A wall is needed across an RF case, 199 mm wide inside and 99 mm high, to screen the controls and carry the drives. Positions are (y, z) from the centre line and the case's underside.

It carries NEMA 17 motors at (-68, 35) and (58, 44); 9.5 mm potentiometer bushes at (-33, 35) and (23, 44); four M4 posts at (58 ± 19, 44 ± 26), with a 0.78 kg capacitor centred 110 mm out; a 15 mm bush at (-45, 78.5); a housing's M3 screws at y = -91 and -26, z = 70.5 and 86.5; a switch on M2 at (30 ± 4.75, 92.4); and a thermostat on M3 at (66 ± 12, 86). Case screws, M3, lie 8.5 mm behind its face at y = 0 and ±75.5, and at z = 31 and 75. Inside the side walls, the cover's lips hang down to z = 86.5, and a nut 6.3 mm across stands on each wall at z = 13, also 8.5 mm behind the face. Leads are tied near (-19, 54), (4.5, 54) and (29, 69). Air needs 700 mm² in holes under 5 mm. Yearly need: 300.

Everything here hangs on one sheet, so its edges must be stiff and its holes true to each other. I punch all the holes in one blank of 1.5 mm 5052 aluminium, then fold four 15 mm lips. The drive centres then don't depend on the folds.

- The capacitor's weight gives 0.78 × 9.81 × 0.11 = 0.84 N·m. Over the posts' 52 mm height that is about 8 N a post.
- The motor holes are 22.2 mm, so the 22 mm pilots centre the motors and the M3 screws only clamp.
- Three bridges are lanced from the sheet, 3.5 mm wide and standing 3.5 mm proud. They leave 2 mm for a cable tie, with no extra parts.
- 74 vents of 3.8 mm give 840 mm².
- The side lips run only from z = 20 to 84. That clears the walls' nuts by 3.85 mm and the cover's lips by 2.5 mm.
- A clear conversion coat keeps the screwed seams conducting.

The part in build123d (millimetres):

```python
"""Divider."""

from build123d import *

WIDTH = 202
HEIGHT = 102
T, BEND_R = 1.5, 1.5
SETBACK = T + BEND_R
SIDE = WIDTH / 2
INNER = SIDE - T
PLAY = 0.25  # a side, between the walls and what goes in between them
LIP_Y = INNER - PLAY
LIP, LIP_SCREW = 15, 8.5
DIVIDER_LIP_Z = (20, 84)
PANEL_LIP_Y = 95.5
SEAM_Y, SEAM_Z = (-75.5, 0, 75.5), (31, 75)
SINK_D, SINK_HOLE = 6, 4
CLEAR = {3: 3.4, 4: 4.5, 6: 6.5}
CLINCH = {3: 4.2, 4: 5.4}
VENT_D, VENT_COLUMN, VENT_ROW = 3.8, 4.72, 5.6
N_Z = 78.5
HOUSING_SCREWS = [(y, N_Z + z) for y in (-91, -26) for z in (-8, 8)]
FEED_Y = -45
BUSH_HOLE = 16
LOAD, TUNE = (-68, 35), (58, 44)  # the motors' axes: y, z
POSTS = [(u, v) for u in (-26, 26) for v in (-19, 19)]  # up, along y
MOTOR_PITCH = 31
MOTOR_PILOT = 22
MODULE = 1
PINION_TEETH = 28
WHEEL_TEETH = 42
CENTRES = MODULE * (PINION_TEETH + WHEEL_TEETH) / 2
SENSORS = [(LOAD[0] + CENTRES, LOAD[1]), (TUNE[0] - CENTRES, TUNE[1])]
POT_HOLE = 9.7
SWITCH_Y = 30
SWITCH_PITCH = 9.5
SWITCH_HOLE = 3.4
SWITCH_TRIP, SWITCH_OVERTRAVEL = 8.8, 0.7
SWITCH_Z = HEIGHT - T - SWITCH_TRIP + SWITCH_OVERTRAVEL
THERMOSTAT_AT = (66, 86)
THERMOSTAT_PITCH = 24
BRIDGE_L, BRIDGE_W, BRIDGE_H = 20, 3.5, 3.5
BRIDGES = {"load sensor": (-19, 54, 0), "tune sensor": (4.5, 54, 0), "interlock": (29, 69, 90)}  # y, z, degrees from level
X, Y, Z = Vector(1, 0, 0), Vector(0, 1, 0), Vector(0, 0, 1)


def at(point, axis):
    """A place whose z lies along axis, and whose x points up if it can."""
    return Location(Plane(point, x_dir=X if abs(axis.Z) > 0.9 else Z, z_dir=axis))


def square(pitch, u=0, v=0):
    return [(u + a * pitch / 2, v + b * pitch / 2) for a in (-1, 1) for b in (-1, 1)]


def vents(u, v, columns, du=VENT_COLUMN, dv=VENT_ROW):
    """Staggered holes about u, v; columns gives the number in each."""
    return [(u + (i - (len(columns) - 1) / 2) * du, v + (k - (n - 1) / 2) * dv) for i, n in enumerate(columns) for k in range(n)]


def about(centre, points):
    return [(centre[0] + u, centre[1] + v) for u, v in points]


def on_lip(p, way):
    """The point of a lip's outer face behind a case screw."""
    return p - way * (T + PLAY * abs(way.Y))


def seam(x):
    """The screws round a cross panel: point on the case's outside, outward axis."""
    return [(Vector(x, y, z), way) for z, way in ((0, -Z), (HEIGHT, Z)) for y in SEAM_Y] + [(Vector(x, s * SIDE, z), s * Y) for s in (-1, 1) for z in SEAM_Z]


MOTOR_SCREWS = square(MOTOR_PITCH, *LOAD) + square(MOTOR_PITCH, *TUNE)
POST_SCREWS = [(TUNE[0] + v, TUNE[1] + u) for u, v in POSTS]
SWITCH_SCREWS = [(SWITCH_Y + s * SWITCH_PITCH / 2, SWITCH_Z) for s in (-1, 1)]
THERMOSTAT_SCREWS = about(THERMOSTAT_AT, [(s * THERMOSTAT_PITCH / 2, 0) for s in (-1, 1)])
PANEL_HOLES = [(CLINCH[3], way, [on_lip(p, way)]) for p, way in seam(-LIP_SCREW)]
DIVIDER_HOLES = PANEL_HOLES + [(d, X, [(0, y, z) for y, z in points]) for d, points in (
    (VENT_D, vents(2, 72, [5, 4] * 4 + [5])),
    (VENT_D, vents(-5, 30, [7, 6, 7, 6, 7])),
    (MOTOR_PILOT + 0.2, [LOAD, TUNE]),
    (POT_HOLE, SENSORS),
    (BUSH_HOLE, [(FEED_Y, N_Z)]),
    (SWITCH_HOLE, SWITCH_SCREWS),
    (CLINCH[3], THERMOSTAT_SCREWS),
    (CLEAR[3], MOTOR_SCREWS + HOUSING_SCREWS),
    (CLEAR[4], POST_SCREWS))]


def lip(corner, out, up, length, height, t=T, r=BEND_R):
    """A square bend and its leg; corner is the middle of the sharp outside edge."""
    with BuildPart() as bent:
        with BuildSketch(Plane(corner, x_dir=out, z_dir=out.cross(up))):
            with Locations((-r - t, r + t)):
                Circle(r + t)
                Circle(r, mode=Mode.SUBTRACT)
                Rectangle(r + t, r + t, align=(Align.MIN, Align.MAX), mode=Mode.INTERSECT)
            with Locations((0, r + t)):
                Rectangle(t, height - r - t, align=(Align.MAX, Align.MIN))
        extrude(amount=length / 2, both=True)
    return bent.part


def punches(holes, sinks=()):
    """What the round punches and the countersink take out of a sheet."""
    with BuildPart() as sink:
        Cone(SINK_HOLE / 2, SINK_D / 2, (SINK_D - SINK_HOLE) / 2, align=(Align.CENTER, Align.CENTER, Align.MAX))
        Cylinder(SINK_HOLE / 2, 2 * T)
    return [Solid.make_cylinder(d / 2, T, Plane(p, z_dir=-way)) for d, way, points in holes for p in points] + [at(*s) * sink.part for s in sinks]


def cross_panel(lip_z, holes):
    """A pan across the chassis: its outer face on x = 0, four lips toward -x."""
    with BuildPart() as panel:
        with Locations((-T / 2, 0, HEIGHT / 2)):
            Box(T, 2 * PANEL_LIP_Y, HEIGHT - 2 * T - 2 * SETBACK)
        with Locations((-T / 2, 0, sum(lip_z) / 2)):
            Box(T, 2 * (LIP_Y - SETBACK), lip_z[1] - lip_z[0])
        add([lip((0, 0, z), out, -X, 2 * PANEL_LIP_Y, LIP) for z, out in ((T, -Z), (HEIGHT - T, Z))])
        add([lip((0, s * LIP_Y, sum(lip_z) / 2), s * Y, -X, lip_z[1] - lip_z[0], LIP) for s in (-1, 1)])
        add(punches(holes), mode=Mode.SUBTRACT)
    return panel.part


with BuildPart() as ramp:
    with BuildSketch(Plane.XZ):
        Trapezoid(BRIDGE_L, BRIDGE_H, 45, align=(Align.CENTER, Align.MIN))
    extrude(amount=BRIDGE_W / 2, both=True)
with BuildPart() as divider:
    add(cross_panel(DIVIDER_LIP_Z, DIVIDER_HOLES))
    for x, mode in ((0, Mode.ADD), (-T, Mode.SUBTRACT)):
        add([Plane.YZ.offset(x) * Pos(y, z) * Rot(0, 0, turn) * ramp.part for y, z, turn in BRIDGES.values()], mode=mode)

result = divider.part
```
